A small walking toy needs its rear legs, which rock about 43 degrees on a fixed pin and push the floor back. The datum is the pin's axis and the flat face it stands on; heights are outward from that face, in mm.

- Pin: 4.8 diameter, 4.6 long. Its springy head fills the last 1.0 and is 5.4 across.
- Top joint: 20.8 above the pin's axis. A loose 4.8 pin comes in from outside, with its inner end at height 1.4. Its 5.4 head is 1.0 long, and a 5.8 collar lies at heights 4.3 to 5.0.
- A link lies outside, from height 4.7.
- Foot: a rubber ring, 4 bore and 2 cord, centred 17.1 below the pin's axis at height 2.0, its axis parallel to the pin.
- The link pushes with 0.9 N at most; the foot carries up to 0.45 N.
- Pupils fit and remove leg and ring by hand.
- Dry indoor use; 60,000 a year.

The forces are small: 0.9 N at the top, 9.8 mm from the waist, gives under 1 MPa there. Handling and the two snap joints set the shape. I mould it in ABS, 3.2 mm thick, with panels sunk 0.4 mm into both faces.

A hub 1.3 mm long on the inner face lets the eye use the pin's whole length, so the pin's halves have room to spring. The bore is 5 mm, with a 6 mm recess 1.1 mm deep for the head.

The top eye has the same recess on both faces. One takes the loose pin's head and the other its collar, and a 1 mm land between them holds the pin.

The ring stretches over a 4.3 mm stub between the shank and two ears. The 2.2 mm gap suits the 2 mm cord. The ears stand clear of the shank when seen along the pin's axis, so a plain two-part mould forms the foot.

The part in build123d (millimetres):

```python
"""Rear leg. The fixed pin's axis is z, outward; x points up to the top eye. z = 0 is the leg's inner face, at height 1.4 from the face that the pin stands on."""

import functools
import math
from build123d import *

LEG_UP, LEG_DOWN = 20.8, 17.1  # pivot to top eye, pivot to foot
THICK = 3.2  # legs and links
GAP = 0.1  # between neighbours on a pin
BORE_D = 5
HEAD_H = 1
SEAT_D, SEAT_DEEP = 6, HEAD_H + GAP
EYE_D = 8.2
EDGE_R = 0.5
LEAD_IN = 0.3
WAIST_X, WAIST_W, NECK_ANGLE = 11, 4.9, 16
KNEE_W = 8.8
ANKLE_X, ANKLE_W = -12, 4.5
PANEL_RIM, PANEL_DEEP = 0.9, 0.4
MARK_X, MARK_D, MARK_DEEP = 7, 1.7, 0.1  # ejector mark
SHANK_X, SHANK_Z, SHANK_PROUD, SHANK_NECK, SHANK_NECK_L = -10.4, 1.7, 0.4, 2.8, 2
RING_CORD = 2
RING_Z = 0.6
STUB_D = 4.3  # the ring is stretched on it
EAR_D, EAR_T, EAR_UP, EAR_GAP = 6, 1.2, 0.9, 3.3
EAR_Z = RING_Z - RING_CORD / 2 - GAP
REAR_HUB_D, REAR_HUB_L = 7, 1.3  # on the rear leg's inner face, so that its pin is long enough to spring
BASE = (Align.CENTER, Align.CENTER, Align.MIN)
HANGING = (Align.CENTER, Align.CENTER, Align.MAX)


def turned(points, round_at=None, radius=0):
    """A body of revolution about z through (r, z) points; the corner at round_at is rounded."""
    with BuildPart() as body:
        with BuildSketch(Plane.XZ) as section:
            Polygon(*points, align=None)
            if round_at:
                fillet(section.vertices().sort_by_distance(round_at)[0], radius)
        revolve(axis=Axis.Z)
    return body.part


@functools.cache
def snap_eye(start=0):
    """A bore with a lead-in at start and a seat for the pin's head above."""
    r, seat = BORE_D / 2, THICK - SEAT_DEEP
    return turned([(0, start), (r + LEAD_IN, start), (r, start + LEAD_IN), (r, seat), (SEAT_D / 2, seat), (SEAT_D / 2, THICK), (0, THICK)])


@functools.cache
def leg_outline(inset=0):
    with BuildSketch() as outline:
        with BuildLine():
            top = EYE_D / 2 - inset
            neck = (LEG_UP - top * math.sin(math.radians(NECK_ANGLE)), top * math.cos(math.radians(NECK_ANGLE)))
            knee, ankle = (0, KNEE_W / 2 - inset), (ANKLE_X + 2.5 * inset, ANKLE_W / 2 - inset / 2)
            RadiusArc((LEG_UP + top, 0), neck, -top)
            ThreePointArc(neck, (WAIST_X, WAIST_W / 2 - inset), knee)
            Polyline(knee, ankle, (ankle[0], 0))
            mirror(about=Plane.XZ)
        make_face()
        fillet([v for v in outline.vertices() if abs(v.X) < 0.01], EYE_D / 2)
    return outline.sketch


@functools.cache
def shank_outline():
    """The foot's shank, seen from outside; the ears stand clear of it, so that the leg needs no side core."""
    with BuildSketch() as outline:
        with BuildLine():
            top = ANKLE_W / 2 - 0.1
            Polyline((SHANK_X, 0), (SHANK_X, top), (-LEG_DOWN + SHANK_NECK_L, SHANK_NECK / 2), (-LEG_DOWN, SHANK_NECK / 2), (-LEG_DOWN, 0))
            mirror(about=Plane.XZ)
        make_face()
        with Locations((-LEG_DOWN, 0)):
            Circle(STUB_D / 2)
    return outline.sketch


@functools.cache
def leg_blank():
    """The leg without its hub and the fixed pin's bore."""
    with BuildPart() as leg:
        extrude(leg_outline(), amount=THICK, dir=(0, 0, 1))
        fillet(leg.edges().group_by(Axis.Z)[0] + leg.edges().group_by(Axis.Z)[-1], EDGE_R)
        with BuildSketch(Plane.XY, Plane.XY.offset(THICK)):  # sunk panels on both faces
            add(leg_outline(PANEL_RIM))
            with Locations((0, 0), (LEG_UP, 0)):
                Circle(EYE_D / 2, mode=Mode.SUBTRACT)
        extrude(amount=PANEL_DEEP, both=True, mode=Mode.SUBTRACT)
        with Locations((MARK_X, 0, THICK - PANEL_DEEP)):
            Hole(MARK_D / 2, MARK_DEEP)
        with BuildSketch(Plane.XY.offset(SHANK_Z)):
            add(shank_outline())
        extrude(amount=THICK + SHANK_PROUD - SHANK_Z)
        fillet(leg.edges().group_by(Axis.Z)[-1], LEAD_IN)
        with Locations((-LEG_DOWN, 0, EAR_Z)):  # stub for the foot ring
            Cylinder(STUB_D / 2, SHANK_Z - EAR_Z, align=BASE)
        with BuildSketch(Plane.XY.offset(EAR_Z)) as ears:
            with Locations((-LEG_DOWN + EAR_UP, 0)):
                Circle(EAR_D / 2)
            with Locations((-LEG_DOWN + EAR_D / 2, 0)):
                Rectangle(EAR_D, EAR_GAP, mode=Mode.SUBTRACT)
            fillet(ears.vertices().group_by(Axis.X)[-1], 0.4)
            with Locations((-LEG_DOWN, 0)):
                Circle(STUB_D / 2)
        extrude(amount=-EAR_T)
        with Locations((LEG_UP, 0, 0)):  # the top eye takes a pin's head from either side
            add(snap_eye(), mode=Mode.SUBTRACT)
            Cylinder(SEAT_D / 2, SEAT_DEEP, align=BASE, mode=Mode.SUBTRACT)
    return leg.part


with BuildPart() as leg:
    add(leg_blank())
    Cylinder(REAR_HUB_D / 2, REAR_HUB_L, align=HANGING)
    add(snap_eye(-REAR_HUB_L), mode=Mode.SUBTRACT)

result = leg.part
```
